- Joins the four arm spars of a quadcopter under its battery, so that the plastic belly carries no arm bending.
- Datum: centre of the aircraft, on the flat seat that the piece lies on.
- Four arms leave at 90° to each other. Each ends in a metal root with a 6.5 mm wide foot, from 60 to 82 mm out, resting on top of this piece. The foot's height can be made to suit.
- Two M3 screws per root come up from below, 64 and 78 mm from the centre, and thread into the foot.
- Floor ribs leave a lane 6.9 mm wide along each diagonal.
- The battery deck is 13.6 mm above the seat; leads 1.2 mm thick cross in between.
- Load: each motor lifts 17.2 N, 340 mm from the centre.
- Dry, inside the body. 500 a year.

Bending decides this piece. At the centre the moment is 17.2 × 340 = 5,850 N·mm.

The lane allows 6 mm of width, so the stiffness must come from height. 12 mm leaves 1.6 mm under the deck for the leads. The section modulus is 6 × 12² / 6 = 144 mm³, which gives 41 MPa. The inner screw hole is the weakest place: 2.9 mm of width remains, and 17.2 × 276 N·mm gives at most 68 MPa. 6061-T6 yields at about 275 MPa.

A flat cross of constant height is a laser job in 12 mm plate. The 3.1 mm holes are much narrower than the plate is thick, so they are drilled in a jig afterwards. The inner corners have R6, which spreads the stress where the bars meet. The bars end at 82 mm, level with the roots.

The model, in CadQuery:

```python
"""Spar cross."""

import cadquery as cq

ARM_ANGLES = (225, 315, 45, 135)
ROOT_SCREW_R = (64, 78)  # two at each spar
LIMITER = (4.5, 3.1)  # outside and bore of the metal sleeves round the screws in the belly below; the holes here have the same bore
SPAR_START = 60
SPAR_ROOT_L = 22
CROSS_W, CROSS_H, CROSS_BLEND = 6, 12, 6  # the cross carries the arms' moments through under the battery

bar = (
    cq.Workplane("XY")
    .box(2 * (SPAR_START + SPAR_ROOT_L), CROSS_W, CROSS_H, centered=(True, True, False))
    .edges("|Z")
    .fillet(2)
)
cross = (
    bar.union(bar.rotate((0, 0, 0), (0, 0, 1), 90))
    .edges("|Z")
    .edges(cq.selectors.BoxSelector((-CROSS_W, -CROSS_W, 0), (CROSS_W, CROSS_W, CROSS_H)))
    .fillet(CROSS_BLEND)
)
for radius in ROOT_SCREW_R:
    cross = cross.cut(
        cq.Workplane("XY")
        .polarArray(radius, 0, 360, len(ARM_ANGLES))
        .circle(LIMITER[1] / 2)
        .extrude(CROSS_H)
    )

result = cross
```
